Please design the iron of a small induction rotor for a heating pump. The motor is two-pole, 60 Hz, with 16 stator slots. The rotor turns at 2,450 to 3,150 rpm, must pass on up to 0.4 N m, and has to start from any angle.

Take the front face of the stator iron as datum; that iron is 40 mm long. A steel sleeve of 15.05 mm diameter runs through the middle and carries the rotor. Round the outside goes a thin stainless skin, 43.4 mm inside once it is rolled down.

The conductors will be die-cast through the core in aluminium A380, a poor conductor. They join an end ring at each end, 19 mm inside and 43.2 mm outside. The molten metal must not break out through the core's surface.

Skin and end discs keep the core dry, but the water round them reaches 110 °C. Our yearly output is 100,000 pumps, with one rotor each.

Alternating flux calls for thin sheets, so the core is a stack of eighty 0.5 mm laminations of M400-50A, stamped and interlocked in the die. It is 40 mm long, to match the stator.

Each sheet has 22 closed slots. A380 conducts poorly, so the slots are deep: 7.1 mm, with about 19 mm² of section. They taper from 3.5 mm wide at the outside to 2.3 mm at the foot. That leaves teeth about 2 mm wide all the way in, so no part of a tooth chokes the flux early.

A bridge of 0.75 mm closes each slot at the rim. It holds the molten aluminium in and gives the skin a smooth round bed. At one and a half sheet thicknesses it can still be punched cleanly.

The sheets turn by 16° from end to end, nearly one slot pitch. Rotor and stator teeth then never line up along their whole length, which could lock the rotor at standstill.

The 15 mm bore is 0.05 mm tight on the sleeve.

The model, in build123d:

```python
"""Rotor core."""

from functools import cache
from build123d import *

STACK_L = 40
ROTOR_D = 44
CLAD_T = 0.3
BARS = 22
SKEW = 16
BAR_D, BAR_R, BAR_FOOT_D, BAR_FOOT_R = 3.5, 19.2, 2.3, 15  # deep bars between parallel-sided teeth
CORE_D = ROTOR_D - 2 * CLAD_T
SLEEVE_D = 15
BASE = (Align.CENTER, Align.CENTER, Align.MIN)


def ring(outer, inner, length):
    with BuildPart() as part:
        Cylinder(outer / 2, length, align=BASE)
        Hole(inner / 2)
    return part.part


@cache
def rotor_bars():
    head, foot = BAR_D / 2, BAR_FOOT_D / 2
    with BuildSketch() as bar:
        with BuildLine():
            ThreePointArc((BAR_R, -head), (BAR_R + head, 0), (BAR_R, head))
            Line((BAR_R, head), (BAR_FOOT_R, foot))
            ThreePointArc((BAR_FOOT_R, foot), (BAR_FOOT_R - foot, 0), (BAR_FOOT_R, -foot))
            Line((BAR_FOOT_R, -foot), (BAR_R, -head))
        make_face()
    skewed = Solid.extrude_linear_with_rotation(bar.face(), (0, 0, 0), (0, 0, STACK_L), SKEW)
    return [place * skewed for place in PolarLocations(0, BARS).local_locations]


with BuildPart() as core:
    add(ring(CORE_D, SLEEVE_D, STACK_L))
    add(rotor_bars(), mode=Mode.SUBTRACT)

result = core.part
```
